A taper roller bearing carries the spinning shell of a combat robot. Its outer ring sits in a stack of three plates; yours is the lowest and carries the ring's weight and thrust. Another plate grips the ring, so yours must not fight it for centre.

Datum: spin axis, angles from the first screw. The bearing's outer ring is 57.15 in diameter, with a bore of 45 at its lower end; the bearing's inner parts must turn freely. Six M5 screws pass down through the stack on an 88.9 circle, at 60° steps. Below you lies a flat steel plate with two 4 mm dowels standing 5.6 out of it, at radius 36, 30° and 210°. They centre the housing each time it is refitted, though their distance apart varies a little. An 8 mm lock pin passes at radius 36, 102°.

The thrust is 286 N down, with shocks. Make one a year.

Strength is not the question here, since 286 N spread round the ring is next to nothing. Fit is. The plate is 6.35 mild steel, laser cut to a hexagon 88.9 across flats with a screw near each corner, then bored, milled for the slot, zinc plated and, last, reamed.

The seat is bored 57.2, which is 0.05 over the bearing, so it guides the ring but leaves the gripping to the other plate. It is 1.5 deep with a 0.4 lead-in. A 48 hole goes on through, which leaves a ledge 4.6 wide under the ring and keeps clear of its 45 bore.

Two tight dowel holes would jam if the dowels' distance varied. One hole is therefore reamed to 4.02 and fixes the position. It is reamed after plating, since 0.008 of zinc on its wall would leave only 4.004, and a 4 mm dowel may measure 4.012. The other is a slot, 5 long toward the centre and 4.05 wide, which fixes only the angle. The screws get 5.5 holes, so the dowels do the centring, and the lock pin gets 8.5.

CAD program (build123d, mm):

```python
"""Housing seat."""

import math
from build123d import *

THICK = 6.35
LEAD_IN = 0.4
LOCK_R = 36
LOCK_TURN = 100
LOCK_HOLE_D = 8.5
SHELL_TURN = 28  # where the first dowel stands, counted from the robot's front, as LOCK_TURN is; the first screw stands at HOUSING_TURN
BRACES = 6
DOWEL_D = 4
DOWEL_R = 36
DOWEL_SLIP_D = DOWEL_D + 0.02
DOWEL_SLOT_L, DOWEL_SLOT_W = 5, DOWEL_D + 0.05  # the second dowel stands in a radial slot, which takes up the scatter of their distance
CUP_OD = 57.15
HOUSING_AF, HOUSING_PCD, HOUSING_SCREWS, M5_CLEAR = 88.9, 88.9, 6, 5.5
SEAT_DEPTH, SEAT_HOLE_D = 1.5, 48
CUP_SLIP_D = CUP_OD + 0.05
HOUSING_TURN = SHELL_TURN - 180 / BRACES
DOWEL_TURN = SHELL_TURN - HOUSING_TURN  # the dowels' line, from a corner of the housing


def polar(radius, angle):
    return radius * math.cos(math.radians(angle)), radius * math.sin(math.radians(angle))


thickness = THICK
seat_d = CUP_SLIP_D
seat_depth = SEAT_DEPTH
dowelled = True

with BuildPart() as plate:
    with BuildSketch():
        RegularPolygon(HOUSING_AF / 2, 6, major_radius=False)
        Circle(SEAT_HOLE_D / 2, mode=Mode.SUBTRACT)
    extrude(amount=thickness)
    with Locations((0, 0, thickness)):
        Hole(seat_d / 2, seat_depth)
    chamfer(plate.edges().filter_by(GeomType.CIRCLE).sort_by(Axis.Z)[-1], LEAD_IN)
    with PolarLocations(HOUSING_PCD / 2, HOUSING_SCREWS):
        Hole(M5_CLEAR / 2)
    with Locations(polar(LOCK_R, LOCK_TURN - HOUSING_TURN)):
        Hole(LOCK_HOLE_D / 2)
    if dowelled:
        with Locations(polar(DOWEL_R, DOWEL_TURN)):
            Hole(DOWEL_SLIP_D / 2)
        with BuildSketch(), Locations(polar(-DOWEL_R, DOWEL_TURN)):
            SlotOverall(DOWEL_SLOT_L, DOWEL_SLOT_W, rotation=DOWEL_TURN)
        extrude(amount=thickness, mode=Mode.SUBTRACT)

result = plate.part
```
